Please close the upper end of a vane air actuator. Heights are from the housing's seam, along the shaft axis.

The lower half is Ø50 at the seam. Its spigot, Ø44.95, stands 2 above the seam and enters yours, and the spigot's flat end is the only seat: the rim round it lies 0.15 below the seam. An O-ring groove in the spigot's end reaches Ø37.3.

Chamber: Ø35, ceiling at 14.5. Above it: a ring Ø18 × 1.1 in an H7 seat, a bearing 8 × 16 × 5 ending at 20.8, an O-ring 8 × 1.5 on the shaft.

A 4 mm pin, 12.1 off the axis, ends at 17.6, or 18.1 at its longest; it pushes sideways with 167 N and clocks your part.

Three M5 × 25 screws, heads Ø7 × 4.5, sit on Ø43 and reach 8.5 below the seam. Three switch-unit screws go between them, one in line with the pin. The switch unit seats at 22, on a 16 h9 spigot 2 high. Proof: 1.5 MPa.

The shape is round, so I turn it from 6061-T6 bar, with register, bore and seats in one chucking. The mill adds pockets and holes, and it is clear anodised with the seats and the pin's hole plugged. The film would take 0.01 off their diameters, which leaves the bearing's seat tighter than K7 and lets the largest pins jam.

The 25 mm screws fix the head seats at 16.5. That makes the rim pockets 5.5 deep, with the heads 1 mm below the end face and 2 mm of metal over the chamber. The pockets are 9 wide and open outwards.

Between the bearing's shoulder and the end face only 1.2 mm is left, too little for a seal. So the O-ring's gland runs on into the locating boss and ends 1 mm short of its top.

The pin's hole is 4.2 deep, to 18.7. Even the longest pin keeps 0.6 mm free and cannot prop the halves apart. The hole is reamed to 4.02, a slip fit.

The screw holes are 5.3 mm. They begin at radius 18.85, so the flat seat still covers the O-ring's groove by 0.2.

The part in CadQuery (millimetres):

```python
"""Round half."""

import cadquery as cq

BODY_D = 50
BODY_L = 47.5
SEAM_H = 25.5
ROUND_H = BODY_L - SEAM_H
ANODISE = 0.01  # half of it grows outward
BOSS_D = 15.98 - ANODISE  # locating boss, 16 h9 when anodised
BOSS_H = 2
SHAFT_HOLE_D = 8.2  # too close for the O-ring to creep into
SHAFT_HOLE_SINK_D = 8.7
EDGE = 0.3
RIM_CHAMFER = 0.6
ROOT_R = 0.4
BOLT_CIRCLE_D = 43
POCKETS = 6
POCKET_W = 9
POCKET_DEPTH = 5.5
SCREW_HOLE_D = 5.3  # ISO 273 fine, for M5
BORE_D = 35
CHAMBER_L = 29
BORE_CORNER_R = 1
LEAD_L = 0.5  # lead-ins
LEAD_W = 0.2
BORE_LEAD_W = 0.1  # small enough for the vane's rubber edge to fill it
REGISTER_D = 45  # H7
SPIGOT_L = 2  # above the seam
BACKUP_SEAT_D = 18  # H7
BACKUP_T = 1.1  # ground, flush with the floor within 0.02
BEARING_OD = 16
BEARING_W = 5
SEAT_D = BEARING_OD - 0.005  # K7: a tighter seat would take up the thin bearing's own play
RELIEF_D = 14  # clears the inner ring
RELIEF_DEPTH = 0.2  # on both sides of the inner ring
SHAFT_RING_ID = 8
SHAFT_RING_CORD = 1.5
GLAND_D = 10.5  # H8, squeezes the cord 16%
GLAND_L = 2.2  # from the bearing
GLAND_MOUTH_D = SHAFT_RING_ID + 2 * SHAFT_RING_CORD + 0.3  # wider than the free ring
RING_LEAD_L = 0.7  # 30 degree cone at the gland's mouth
PIN_D = 4  # ISO 8734, hardened
PIN_X = 12.1  # from the axis
PIN_SLIP_D = PIN_D + 0.02  # reamed
PIN_DEPTH_ROUND = 4.2  # clears the longest pin that ISO 8734 allows, so that the halves always seat
PIN_DRILL_D = PIN_D - 0.1
REAM_SHORT = 0.5  # the hole's end stays as drilled, beyond the longest pin
FLOOR = CHAMBER_L / 2
BEARING_FACE = FLOOR + BACKUP_T + RELIEF_DEPTH
SEAT_END = BEARING_FACE + BEARING_W
GLAND_END = SEAT_END + GLAND_L


def pin_seat(d, depth):
    """A cutter along +z: a reamed, flat-bottomed hole with a lead-in."""
    return (
        cq.Workplane("XZ")
        .polyline(
            [
                (0, 0),
                (d / 2 + EDGE, 0),
                (d / 2, EDGE),
                (d / 2, depth - REAM_SHORT),
                (PIN_DRILL_D / 2, depth - REAM_SHORT),
                (PIN_DRILL_D / 2, depth),
                (0, depth),
            ]
        )
        .close()
        .revolve(360, (0, 0, 0), (0, 1, 0))
    )


def seats():
    """(r, distance from the seam) from the floor down the seats of back-up ring, bearing and O-ring."""
    return [
        (BACKUP_SEAT_D / 2, FLOOR),  # no chamfer where the vane's rubber edge passes: the ring has the lead-in
        (BACKUP_SEAT_D / 2, FLOOR + BACKUP_T),
        (SEAT_D / 2 + LEAD_W, FLOOR + BACKUP_T),
        (SEAT_D / 2, FLOOR + BACKUP_T + LEAD_L),
        (SEAT_D / 2, SEAT_END),
        (RELIEF_D / 2, SEAT_END),
        (RELIEF_D / 2, SEAT_END + RELIEF_DEPTH),
        (GLAND_MOUTH_D / 2, SEAT_END + RELIEF_DEPTH),
        (GLAND_D / 2, SEAT_END + RELIEF_DEPTH + RING_LEAD_L),
        (GLAND_D / 2, GLAND_END),
    ]


def inner_wall(length):
    """(r, distance from the seam) of floor, seats, shaft hole and boss, in a half of this length."""
    return [
        (BORE_D / 2, FLOOR),
        *seats(),
        (SHAFT_HOLE_D / 2, GLAND_END),
        (SHAFT_HOLE_D / 2, length + BOSS_H - (SHAFT_HOLE_SINK_D - SHAFT_HOLE_D) / 2),
        (SHAFT_HOLE_SINK_D / 2, length + BOSS_H),
        (BOSS_D / 2 - EDGE, length + BOSS_H),
        (BOSS_D / 2, length + BOSS_H - EDGE),
        (BOSS_D / 2, length),
    ]


# Turned shape: register, chamber, seats, boss and rim; the seam is at z = 0
outline = [
    (BODY_D / 2 - RIM_CHAMFER, ROUND_H),
    (BODY_D / 2, ROUND_H - RIM_CHAMFER),
    (BODY_D / 2, EDGE),
    (BODY_D / 2 - EDGE, 0),
    (REGISTER_D / 2 + EDGE, 0),
    (REGISTER_D / 2, LEAD_L),
    (REGISTER_D / 2, SPIGOT_L),
    (BORE_D / 2 + BORE_LEAD_W, SPIGOT_L),
    (BORE_D / 2, SPIGOT_L + LEAD_L),
    *inner_wall(ROUND_H),
]
section = (
    cq.Sketch()
    .polygon([*outline, outline[0]])
    .vertices(cq.selectors.NearestToPointSelector((BOSS_D / 2, ROUND_H, 0)))
    .fillet(ROOT_R)
    .reset()
    .vertices(cq.selectors.NearestToPointSelector((BORE_D / 2, FLOOR, 0)))
    .fillet(BORE_CORNER_R)
    .reset()
)
half = cq.Workplane("XZ").placeSketch(section).revolve(360, (0, 0, 0), (0, 1, 0))

# Rim pockets, open to the outside, with broken edges
half = (
    half.copyWorkplane(cq.Workplane("XY", origin=(0, 0, ROUND_H)))
    .polarArray(BOLT_CIRCLE_D / 2 + POCKET_W / 2, 0, 360, POCKETS)
    .slot2D(2 * POCKET_W, POCKET_W)
    .cutBlind(-POCKET_DEPTH)
    .polarArray(BOLT_CIRCLE_D / 2 + POCKET_W / 2, 0, 360, POCKETS)
    .slot2D(2 * POCKET_W + 2 * EDGE, POCKET_W + 2 * EDGE)
    .cutBlind(-EDGE, taper=45)
    .polarArray(BOLT_CIRCLE_D / 2, 0, 360, POCKETS)
    .hole(SCREW_HOLE_D)
)

# Seat of the pin, which clocks this half
half = half.cut(pin_seat(PIN_SLIP_D, PIN_DEPTH_ROUND).translate((-PIN_X, 0, FLOOR)))

result = half
```
